- The contact bumper on the nose of an indoor delivery robot, 208 kg loaded and moving at up to 1 m/s. A light touch anywhere along it must work a switch.
- Datum: the floor, and the drive axle's centre.
- It sits on a plastic shell whose face is 278 mm ahead of the axle at 29 mm height and leans back 0.09 mm per mm of rise. In plan the nose has a radius of 336 mm out to 147 mm either side, then corners of 181 mm.
- A switch strip, 4 mm thick and 14 mm high, is bonded round the shell, centred 44 mm above the floor. It ends 193 mm ahead of the axle on both sides.
- Side lamps start higher up and further back; stay below 80 mm and at least 165 mm ahead of the axle.
- Knocks, scuffs, floor cleaner. 1,500 a year.

A solid rubber bumper would need a hard push before the strip felt it, so this one is hollow. Behind a front wall about 4.5 mm thick runs a cavity 8 mm deep and 24 mm high. A 6 mm rib stands in its middle, 0.3 mm off the switch strip. Any push that bends the wall a little goes straight to the strip. The strip stops 193 mm ahead of the axle. Rubber that ran on to 174 mm would be solid there and sense nothing, and the last 19 mm at each end would miss the need for a light touch to work anywhere along it. So the ends are cut upright at 190 mm: the cavity ends at 192 mm, and the 2 mm end wall that is left gives with the front wall. That end wall is 5 mm long behind the rib and 10 mm above and below it. In EPDM of 60 Shore A, at about 4 N/mm², closing the rib's 0.3 mm gap squeezes it with 4 x 2 x (6/5 + 18/10) x 0.3 = 7 N at most, a fingertip's push. The strip's own travel comes on top, at 2.4 N for each 0.1 mm, so press the ends of the first bumper on its shell, and thin the end walls if the switch takes more than a light touch there. An end that slanted forward from 190 mm, by 18 mm in 32 mm of height, would reach 199 mm at the cavity's top and cut it open.

EPDM takes scuffs and cleaner. It is compression-moulded in one piece to the shell's curve, and the shell leaves 0.1 mm for adhesive. The bonding faces lie above and below the cavity, 16 and 3 mm high.

The section is about 12.4 mm thick up to 58 mm height and thins to 3.3 mm at its top edge, 72 mm up. The upright ends stand 190 mm ahead of the axle, where the bumper is about 456 mm wide.

It can't absorb the robot's 104 J at full speed. It is a sensor with a soft face, and the robot must slow down before contact.

The part in CadQuery (millimetres):

```python
"""Bumper."""

import math
import cadquery as cq

PLAN_HALF, PLAN_FRONT = 250, 272
SIDE_R, CORNER_R, END_R = 650, 175, 330
GAP = 0.3
GLUE = 0.1
SKIRT_Z = 29
FRONT_SKIN = [(SKIRT_Z, 6), (160, -5.8)]  # rows of height and grow
BUMPER_SKIN = [(28, 18.5), (58, 16), (72, 5.5)]
BUMPER_END, BUMPER_SWITCH_Z = (-190, -192), 44  # y of its upright end and of the hollow's, which leave a thin wall that gives
BUMPER_HOLLOW, BUMPER_RIB, BUMPER_SWITCH = (8, 24), 6, (4, 14)  # depth and height of the hollow and of the switch strip


def corner_centre():
    """The centre of the arc that joins a side of the plan to its end."""
    x, y = SIDE_R - PLAN_HALF, PLAN_FRONT - END_R
    a, b, d = SIDE_R - CORNER_R, END_R - CORNER_R, math.hypot(x, y)
    along = (a * a - b * b + d * d) / (2 * d)
    across = math.sqrt(a * a - along * along)
    return (x * along - y * across) / d - x, -(y * along + x * across) / d


def plan(grow, z):
    """The front of the plan as a wire, closed straight across behind its corners."""
    x, y = corner_centre()
    radius = CORNER_R + grow
    turn = math.asin(x / (END_R - CORNER_R))
    middle = (turn + math.pi / 2) / 2
    (jx, jy), (mx, my) = [(x + radius * math.sin(t), y - radius * math.cos(t)) for t in (turn, middle)]
    return (
        cq.Workplane("XY", origin=(0, 0, z))
        .moveTo(-x - radius, y)
        .threePointArc((-mx, my), (-jx, jy))
        .threePointArc((0, -PLAN_FRONT - grow), (jx, jy))
        .threePointArc((mx, my), (x + radius, y))
        .close()
        .val()
    )


def skin(rows):
    """The solid inside a shell's outer face."""
    return cq.Workplane(obj=cq.Solid.makeLoft([plan(grow, z) for z, grow in rows], True))


def front_layer(depth, bottom, top):
    """The front shell, thickened outward by a depth."""
    (z0, grow0), (z1, grow1) = FRONT_SKIN
    slope = (grow1 - grow0) / (z1 - z0)
    return skin([(z, grow0 + slope * (z - z0) + depth * math.hypot(1, slope)) for z in (bottom, top)])


def block(end, bottom, top):
    """All that lies ahead of y = end, between two heights."""
    return cq.Workplane("XY", origin=(0, -400, bottom)).box(600, end + 400, top - bottom, centered=(True, False, False))


def bumper_band(depth, height):
    """What lies within a depth of the front shell, in a band about the switch strip."""
    band = front_layer(depth, BUMPER_SWITCH_Z - height / 2, BUMPER_SWITCH_Z + height / 2)
    return band.intersect(block(BUMPER_END[1], 0, 100))


def make_bumper():
    """Hollow, so that a light touch presses its rib on the switch strip."""
    rib = block(0, BUMPER_SWITCH_Z - BUMPER_RIB / 2, BUMPER_SWITCH_Z + BUMPER_RIB / 2)
    hollow = bumper_band(*BUMPER_HOLLOW).cut(rib)
    return (
        skin(BUMPER_SKIN)
        .intersect(block(BUMPER_END[0], 0, 100))
        .cut(front_layer(GLUE, 20, 80))
        .cut(hollow)
        .cut(bumper_band(BUMPER_SWITCH[0] + GAP, BUMPER_SWITCH[1]))
    )


result = make_bumper()
```
